Joins a spring-loaded tension rod to the foot of a crusher's moving jaw. The jaw has a forked lug with a slot 31 mm wide and a cross hole for a 19.92 mm pin; the lug is rounded to 24 mm radius about that hole. The rod has an M20 thread, 30 mm of which is to be engaged, with a thin lock nut behind it. Its axis crosses the pin's at a right angle. The pull is about 5 kN and never drops to zero. The joint rocks a few degrees 5.5 times a second, in rock dust, with grease applied by hand. It is a wear part, so it must come off the rod. Eighty are needed a year.

At 5 kN, strength is not the question. The 24 × 30 mm of metal beside the pin's hole sees only 5000 / 720 = 7 MPa. Wear and fit set the sizes.

The eye is 30 mm thick, which fills the 31 mm slot with 1 mm of play. This spreads the pin's load to about 8 MPa over 20 × 30 mm. The head has a 22 mm radius, inside the lug's 24 mm.

A 32 mm wide neck leaves 6 mm of metal beside the M20 thread, and 5 mm above and below it. The thread is 35 mm deep for 30 mm of rod. At 66 mm from pin to end face, 21 mm of solid metal remains between thread and hole.

It is profiled and reamed from C45 flat bar in one clamping, so the 20 mm hole is square to the faces. The thread is tapped in a jig. Being screwed on, a worn eye can be changed without a new rod.

The model, in CadQuery:

```python
"""Rod eye. The pin's hole on the z axis, the rod's thread along +x."""

import cadquery as cq

ROOT_R = 12
ROD_D = 20
ROD_EYE_R, ROD_EYE_THICK, ROD_EYE_NECK, ROD_EYE_LENGTH, ROD_DEPTH = 22, 30, 32, 66, 30  # the eye is screwed on and locked by a nut

neck = cq.Workplane("XY").box(
    ROD_EYE_LENGTH, ROD_EYE_NECK, ROD_EYE_THICK, centered=(False, True, True)
)

eye = (
    cq.Workplane("XY")
    .circle(ROD_EYE_R)
    .extrude(ROD_EYE_THICK / 2, both=True)
    .union(neck)
    .edges("|Z")
    .edges("<X")
    .fillet(ROOT_R)
    .faces(">Z")
    .workplane(origin=(0, 0, 0))
    .hole(ROD_D)
    .faces(">X")
    .workplane(origin=(0, 0, 0))
    .hole(ROD_D, ROD_DEPTH + 5)
)

result = eye
```
